Background: a portable boat rests on its stern gear when it is put down, and sometimes comes down hard.

- Surround a propeller of 65 mm diameter with a hub 20 mm long. Fingers and gravel should meet this part first.
- Datum: the propeller's centre. The shaft slopes 6° down going aft.
- The hull above is flat and level, 49.7 mm over the datum.
- Two M4 screws come down through the hull, 12 mm either side of the datum. Their tips end 6.5 mm below the hull.
- The part may reach at most 48 mm below the datum, to save draught.
- An upward push of 300 N from below must not bring it onto the blades.
- Water must flow freely through it, both ways.
- It has to come off for repair.
- Fresh water and sun. 120 a year.

A full ring is the stiffest shape for this push, and it guards the blades from below and from the sides. It doesn't guard them from ahead or astern: both ends are open, and the blades turn about 10 mm inside, so there a finger or a stone can still reach them first. Bars close enough to stop a finger would choke the flow and catch weed, so the ends stay open. A warning is therefore cut into the ring's outside, 0.5 mm deep, with capitals 5 mm high: "Switch off before reaching in". It runs up both flanks, since the same guard serves port and starboard, and keeps clear of the underside, which wears on the ground. I give the ring a 70 mm bore, for a 2.5 mm gap to the blades, and a 7 mm wall, 30 mm long. As a free ring in nylon it closes under 300 N by 0.149 × 300 × 38.5³ / (1,700 × 858) = 1.7 mm. A 6 mm wall would close by about 2.7 mm and touch. Even if the letters thinned the wall to 6.5 mm all round, it would close by 0.149 × 300 × 38.25³ / (1,700 × 687) = 2.1 mm and stay clear.

The ring follows the shaft's 6° slope, so the gap is even from front to back. On top, a solid pad of 36 × 28 mm levels it to the hull, with 0.1 mm left for sealant. Two brass M4 inserts in the pad take the screws, since threads cut in nylon would wear out with repairs.

Ring, slanted pad, insert holes and letters come out as one piece from the powder printer, in PA12. All ring edges are rounded by 1 mm for the flow. Paint seals the surface, except where it sits on the hull. The letters are then filled with black paint, which stands out on the guard's yellow.

CAD program (CadQuery, mm):

```python
"""Propeller guard."""

import math
import cadquery as cq

EDGE_R = 5
BEDDING = 0.1
COUNTER_Z = 93  # height of the hull's flat over the ring's lowest point, not over the datum
SHAFT_ANGLE = 6
GUARD_R, GUARD_T, GUARD_L = 42, 7, 30
GUARD_PAD_W, GUARD_PAD_L, GUARD_PAD_Y, GUARD_SCREW_X = 36, 28, 4, 12
WARNING = ("Switch off", "before", "reaching in")
LETTER_SIZE, LETTER_DEPTH, LINE_PITCH = 7, 0.5, 8  # this font size makes capitals 5 high
INSERT_L = {3: 6, 4: 8}
INSERT_ROOM = 2.5
SIDES = (1, -1)  # port, starboard


def sin(a):
    return math.sin(math.radians(a))


def cos(a):
    return math.cos(math.radians(a))


PROP_Z = GUARD_R * cos(SHAFT_ANGLE) + GUARD_L / 2 * sin(SHAFT_ANGLE)
SHAFT_WAY = (0, cos(SHAFT_ANGLE), -sin(SHAFT_ANGLE))


def insert_hole(wp, d):
    return wp.hole(d + 1, INSERT_L[d] + INSERT_ROOM)


top = COUNTER_Z - PROP_Z - BEDDING
ring = cq.Plane(origin=(0, 0, 0), xDir=(-1, 0, 0), normal=SHAFT_WAY)

pad = (
    cq.Workplane("XY", origin=(0, GUARD_PAD_Y, top))
    .rect(GUARD_PAD_W, GUARD_PAD_L)
    .extrude(-GUARD_R / 2)
    .edges("|Z")
    .fillet(EDGE_R)
)
p = (
    cq.Workplane(ring)
    .cylinder(GUARD_L, GUARD_R)
    .edges("%CIRCLE")
    .fillet(1)
    .union(pad)
    .cut(cq.Workplane(ring).cylinder(2 * GUARD_L, GUARD_R - GUARD_T))
)
p = p.edges("%CIRCLE").filter(lambda e: abs(e.radius() - GUARD_R + GUARD_T) < 0.01).fillet(1)
p = insert_hole(
    p.copyWorkplane(cq.Workplane("XY", origin=(0, 0, top))).pushPoints([(s * GUARD_SCREW_X, 0) for s in SIDES]),
    4,
)

# the warning, which reads upward on both flanks
core = cq.Workplane(ring).cylinder(2 * GUARD_L, GUARD_R - LETTER_DEPTH)
for s in SIDES:
    flank = cq.Plane(origin=(s * GUARD_R, 0, 0), xDir=ring.yDir, normal=(s, 0, 0))
    for k, line in enumerate(WARNING):
        letters = (
            cq.Workplane(flank)
            .center(0, (1 - k) * LINE_PITCH)
            .text(line, LETTER_SIZE, -GUARD_R / 2, combine=False, kind="bold")
        )
        p = p.cut(letters.cut(core))

result = p
```
